- A computer's cooling fins reach up through an opening into a wet air duct. This part keeps that water away from the computer's case.
- Opening in the duct's floor: 38 × 64 mm, corners R1.
- The computer's flange below it is flat, 62 × 80 mm, centred on the opening.
- Four Ø7 posts hold the flange exactly 1 mm below the duct's floor. They stand at ±27 mm and ±30 mm from the centre, along the short and the long side.
- The duct drains, so there is splashing but no standing pressure.
- The computer must come out for repair.
- 100 needed a year.

With the gap fixed at 1 mm by the posts, the foam's thickness alone sets the squeeze. 1.5 mm gives a third, which seals splashes without bending the flange. I use self-adhesive closed-cell foam, since open cells would wick water toward the case.

The shape is a closed frame: 38 × 64 mm inside, matching the opening, and 46 × 72 mm outside. The 4 mm band stays 0.5 mm clear of the posts, which stand outside it with their screws, so no screw hole leads through the seal. The outer corners are R5, which keeps the band's width even round the bend.

It is cut by laser in one piece, so there is no joint to leak, and is stuck to the duct's floor. The computer then comes away cleanly.

The model, in FreeCAD:

```python
"""Computer seal."""

import FreeCAD as App
import Part
from FreeCAD import Vector

SEAL_T = 1.5
SEAL_W = 4
COMPUTER_FINS = (9, (36, 62, 12))


def window(xs, half, r):
    box = Part.makeBox(xs[1] - xs[0], 2 * half, thickness, Vector(xs[0], -half, 0))
    corners = [e for e in box.Edges if e.BoundBox.ZLength > thickness / 2]
    return box.makeFillet(r, corners)


def fin_window(grow=0):
    length, width, _ = COMPUTER_FINS[1]
    return window((-length / 2 - 1 - grow, length / 2 + 1 + grow), width / 2 + 1 + grow, 1 + grow)


thickness = SEAL_T

result = fin_window(SEAL_W).cut(fin_window())
Part.show(result)
```
